This plate joins a robot's opening wheel to its motor. Datum: the axle, seen from outside the wheel; the motor lies behind.

- Rotor: 66.7 across, with a warm flat face 62.7 across, three M4 threads at radius 20, at 45°, 165° and 285°. Peak torque 1.8 N m. The screws must stay tight for years.
- A centring spigot, 24.9 across, has a collar 28 x 2 against the rotor, with a flat 12.5 from the axle, facing 135°. The plate must turn it.
- A flat lead, 4.2 x 1.4, leaves the spigot towards 225° and passes out over the rotor's rim.
- Every 90°: a leg pivot, 4 mm screw at (0, 65), 120 N; M3 spacers at (0, 40) and (0, 52.5), heads sunk on the motor side.
- Legs turn 60° clockwise, their undersides 5 mm from the pivots. Link corners sweep a 30 mm radius about (4, 34).
- A plug, 8 x 2.8, passes through.

Four a year.

Warmth and lasting screw tension settle the material. PLA could soften on the rotor, so the plate is printed in PETG, 8 mm thick. PETG creeps too, so the M4 screws go through metal sleeves in 8.1 mm holes, and their clamping force bypasses the plastic. Epoxy beds the sleeves in the plate, and a washer 12 mm across under each screw's head keeps the plate from sliding off them. At peak torque each sleeve pushes sideways with 1.8 / (3 x 0.02) = 30 N, about 0.5 MPa on the hole's wall.

The 25 mm bore is milled after printing and gives the spigot 0.1 mm of play. A recess 2.3 mm deep takes the collar, so the plate lies on the rotor, and its flat turns the spigot. The opening runs on towards 225° and ends in a groove 5 wide and 2.2 deep, which carries the lead past the rotor's rim.

The arms end in a 4.5 mm radius round each pivot, 0.5 mm clear of the legs. A 29.3 mm curve clears the links by 0.7 mm.

CAD program (CadQuery, mm):

```python
"""Motor plate left. The origin is on the axle, in the face away from the motor; z points out of the wheel, and the rotor's face lies on z = -8."""

import math
import cadquery as cq

M3_CLEAR = 3.4
ROTOR_PCD = 40
COLLAR_D = 28
COLLAR_T = 2
SLEEVE_HOLE = 8.1
PLATE_T = 8
PIVOT_R, CRANK_R, OPENING = 65, 30, 60
PLAY = 0.3  # round the spigot's collar and over it
PIN_HOLE, EYE_R, LEAD_IN = 4.1, 4.5, 0.5
STANDOFF_RADII, SPARE_HOLE_AT = (40, 52.5), (12.5, 40)
SUNK_D, SUNK_DEEP = 6.72, 0.2  # ISO 10642 M3: its head, and how far that lies under the face
WINDOW_PLAY, WINDOW_D = 1, 25  # the window has the shape of the one in the wheel's outer plate, which holds a servo with this play; here it passes the lead, and is round about the axle for the spigot
GROOVE_W, GROOVE_H, GROOVE_L = 5, 2.2, 5  # the slip ring's lead leaves the window here, over the motor's rim
LEAD_SLOT, LEAD_SLOT_AT = (8.6, 3.4), (12.5, 3.5)  # closed slots that pass a servo's plug; the front wheels' lies so far along and inside an arm's straight edge
LINK_T = 8
FORK_START = 34
ARM_STEP_X, ARM_GAP = 39, 0.7
SERVO_L, SERVO_W, SERVO_AXIS, SERVO_TURN = 40.4, 20, 10.1, 45
SERVO_MID = SERVO_AXIS - SERVO_L / 2
Z_AXIS = (0, 0, 0), (0, 0, 1)


def polar(r, angle, centre=(0, 0)):
    return centre[0] + r * math.cos(math.radians(angle)), centre[1] + r * math.sin(math.radians(angle))


def turned(point, angle):
    return polar(math.hypot(*point), math.degrees(math.atan2(point[1], point[0])) + angle)


def ring_of(pcd, count, start=0):
    return [polar(pcd / 2, start + 360 / count * k) for k in range(count)]


ROTOR_HOLES = ring_of(ROTOR_PCD, 3)
SUNK_HOLES = [turned(point, 90 * k) for k in range(4) for point in (*[(0, r) for r in STANDOFF_RADII], SPARE_HOLE_AT)]
LEAD_SLOTS = {-1: (polar(LEAD_SLOT_AT[0], -OPENING, polar(EYE_R - LEAD_SLOT_AT[1], 90 - OPENING, (0, PIVOT_R))), -OPENING),
              1: (turned(SPARE_HOLE_AT, -90), -90 - OPENING)}  # middle and direction, for the front and the rear wheels
WINDOW_END = SERVO_MID - (SERVO_L + WINDOW_PLAY) / 2


def arm_points():
    """One arm of the plate. Its straight edge lies along the open leg's underside; its curved edge follows the link's corner."""
    swing_centre, swing_r = (LINK_T / 2, FORK_START), CRANK_R - ARM_GAP
    tip = [polar(EYE_R, angle, (0, PIVOT_R)) for angle in (90 - OPENING, 90, 145)]
    heel_end = (tip[0][0] + (tip[0][1] - ARM_STEP_X) / math.tan(math.radians(OPENING)), ARM_STEP_X)
    notch_y = FORK_START - ARM_GAP
    notch = [(-CRANK_R - LINK_T / 2, notch_y), (swing_centre[0] - swing_r, notch_y)]
    swing = [polar(swing_r, angle, swing_centre) for angle in (180 - OPENING, 180 - OPENING / 2)]
    return heel_end, tip, swing, notch


def four_armed_plate():
    """The plate with its arms, window, screw holes and plug slots. Its countersinks are on top until it is mirrored."""
    heel_end, tip, swing, notch = arm_points()
    outline = cq.Workplane("XY").moveTo(*heel_end)
    for angle in (0, 90, 180, 270):
        outline = (
            outline.lineTo(*turned(tip[0], angle))
            .threePointArc(turned(tip[1], angle), turned(tip[2], angle))
            .lineTo(*turned(swing[0], angle))
            .threePointArc(turned(swing[1], angle), turned(notch[1], angle))
            .lineTo(*turned(notch[0], angle))
            .lineTo(*turned(heel_end, angle + 90))
        )
    plate = outline.close().polarArray(PIVOT_R, 0, 360, 4).circle(PIN_HOLE / 2).extrude(PLATE_T)

    servo = (
        cq.Workplane("XY")
        .center(SERVO_MID, 0)
        .rect(SERVO_L + WINDOW_PLAY, SERVO_W + WINDOW_PLAY)
        .extrude(PLATE_T)
        .rotate(*Z_AXIS, SERVO_TURN)
    )
    plate = plate.cut(servo).cut(cq.Workplane("XY").circle(WINDOW_D / 2).extrude(PLATE_T))

    mouths = plate.faces(">Z").val().innerWires()
    plate = plate.newObject([edge for mouth in mouths for edge in mouth.Edges()]).chamfer(LEAD_IN)
    plate = plate.faces("<Z").edges(cq.selectors.RadiusNthSelector(0)).chamfer(LEAD_IN)

    plate = (
        plate.faces(">Z")
        .workplane(origin=(0, 0, PLATE_T))
        .pushPoints(SUNK_HOLES)
        .cskHole(M3_CLEAR, SUNK_D + 2 * SUNK_DEEP, 90, depth=PLATE_T)
    )

    slot = cq.Workplane("XY").rect(*LEAD_SLOT).extrude(PLATE_T).edges("|Z").fillet(0.6)
    for (x, y), angle in LEAD_SLOTS.values():
        plate = plate.cut(slot.rotate(*Z_AXIS, angle).translate((x, y, 0)))
    return plate


def motor_plate(flat_side):
    """The whole plate before it is mirrored: its top is the side that lies on the motor's rotor. It has holes for the sleeves, a recess for the spigot's collar and a groove for the lead."""
    plate = (
        four_armed_plate()
        .faces(">Z")
        .workplane(origin=(0, 0, PLATE_T))
        .pushPoints([turned(point, SERVO_TURN) for point in ROTOR_HOLES])
        .hole(SLEEVE_HOLE)
    )

    flat = (
        cq.Workplane("XY")
        .center(0, flat_side * (WINDOW_D + PLAY))
        .rect(COLLAR_D, WINDOW_D)
        .extrude(PLATE_T)
        .rotate(*Z_AXIS, SERVO_TURN)
    )
    collar = (
        cq.Workplane("XY", origin=(0, 0, PLATE_T))
        .circle(COLLAR_D / 2 + PLAY)
        .extrude(-COLLAR_T - PLAY)
        .cut(flat)
    )
    groove = (
        cq.Workplane("XY", origin=(WINDOW_END, 0, PLATE_T))
        .rect(2 * GROOVE_L, GROOVE_W)
        .extrude(-GROOVE_H)
        .rotate(*Z_AXIS, SERVO_TURN)
    )
    return plate.cut(collar).cut(groove)


part = motor_plate(1)

result = part.mirror("XY")
```
